While a user presses pipette tips on, one hand holds down a large round button on top of the machine's hood. It must work wherever it is pressed, and show the light of the switch below.

Heights count from the hood's top face, on the button's axis:

- A bezel of 67.2 mm inside diameter stands round the button.
- The switch's 5 mm plunger rises to 9 mm and switches after 0.5 mm.
- A coil spring, 20 mm inside and 22 mm outside, also reaches 9 mm at rest and pushes up with 3 to 4 N.
- The hood has three 8 mm holes, evenly spaced on a 24 mm radius with one in front. A flat ring of 58 mm diameter, screwed on from below, rests against the hood's underside, at -3.9 mm in front and -3.4 mm at the back, and keeps the button in.

Travel is 2 mm. Wiped with 70% ethanol; 300 a year.

The button has no guide of its own. It floats on the spring and may rock. With three posts of one length, the ring's back edge could rise 0.5 mm to the hood. Pressed at its front rim, the button would then sink 2 mm there, but only 2 - 2.5 x 33 / (29 + 33) = 0.7 mm in the middle. That is under 0.2 mm more than the switch needs, and printed heights vary by as much or more. So the two back posts end 0.3 mm higher: the ring lies along the hood's sloping underside, and its back edge has next to no room to rise. Pressed anywhere at its rim, the button sinks 2 x 29 / (29 + 33) = 0.9 mm in the middle, 0.4 mm more than the switch needs, and at rest the plunger still stands at its full height.

The hood's holes are evenly spaced, so the button would also go in turned by a third, with its long post at the back. A 2 mm dimple underneath, beside the long post, marks the front.

Three 7 mm posts pass through the hood with 0.5 mm all round, enough for that tilt. They are long enough to meet the ring with the button 2 mm up, and each has a 2.3 mm hole for a thread-forming screw. The skirt, 66 mm in diameter, lands on the hood as the lower stop and clears the bezel by 0.6 mm.

Underneath, a thin ridge of 19.6 mm diameter centres the spring. The top is domed.

At 300 a year a mould would barely pay, so it is printed in PA12. It is tumbled smooth and left unpainted, because paint would block the lamp. The middle is 5.5 mm thick, and that much solid nylon would let little of the lamp's light through, so a 3 mm blind hole runs up it from below and leaves 1.5 mm at the top. The 5 mm plunger bears on the hole's rim.

CAD program (CadQuery, mm):

```python
"""Button. z = 0 is the skirt's lower edge: 2 mm above the hood's top face at rest, on it when pressed. The front is at -x."""

from math import cos, radians, sin, tan
import cadquery as cq

SKIN = 3
CORE_DRAFT = 0.5
HOOD_BOLT = (48.5, 125)
BUTTON_X, BUTTON_D, BUTTON_TRAVEL = -21, 66, 2
BUTTON_POSTS = [(24 * cos(radians(a)), 24 * sin(radians(a))) for a in (60, 180, 300)]


def skin(x):
    """The hood's wall thickens toward the nose by the draft of its core."""
    return SKIN + (HOOD_BOLT[0] - x) * tan(radians(CORE_DRAFT))


RING_D = 58
RING_TOP = -skin(BUTTON_X - RING_D / 2)

r = BUTTON_D / 2
cap = (
    cq.Workplane("XZ")
    .polyline([(0, 12.5), (0, 7), (9, 7), (9, 5), (9.8, 5), (9.8, 7), (r - 6, 7), (r - 2.5, 4), (r - 2.5, 0), (r, 0), (r, 5)])
    .spline([(r - 6, 10), (0, 12.5)], tangents=[(0, 1), (-1, 0)], includeCurrent=True)
    .close()
    .revolve(360, (0, 0), (0, 1))
)

low = RING_TOP - BUTTON_TRAVEL
seats = cq.Workplane("XY", origin=(0, 0, low)).pushPoints(BUTTON_POSTS)
bosses = seats.circle(7 / 2).extrude(8 - low)
holes = seats.circle(2.3 / 2).extrude(9)

# The two back posts end higher, so that the ring lies along the hood's sloping underside
back_rise = skin(BUTTON_X + BUTTON_POSTS[1][0]) - skin(BUTTON_X + BUTTON_POSTS[0][0])
back_ends = cq.Workplane("XY", origin=(0, 0, low)).pushPoints(BUTTON_POSTS[::2]).circle(7 / 2 + 1).extrude(back_rise)

lamp_hole = cq.Workplane("XY", origin=(0, 0, 7)).circle(3 / 2).extrude(12.5 - 1.5 - 7)  # leaves 1.5 mm for the light to pass
front_mark = cq.Workplane("XY", origin=(-16, 0, 7)).circle(2 / 2).extrude(1)  # beside the long post

result = cap.union(bosses).cut(holes).cut(back_ends).cut(lamp_hole).cut(front_mark)
```
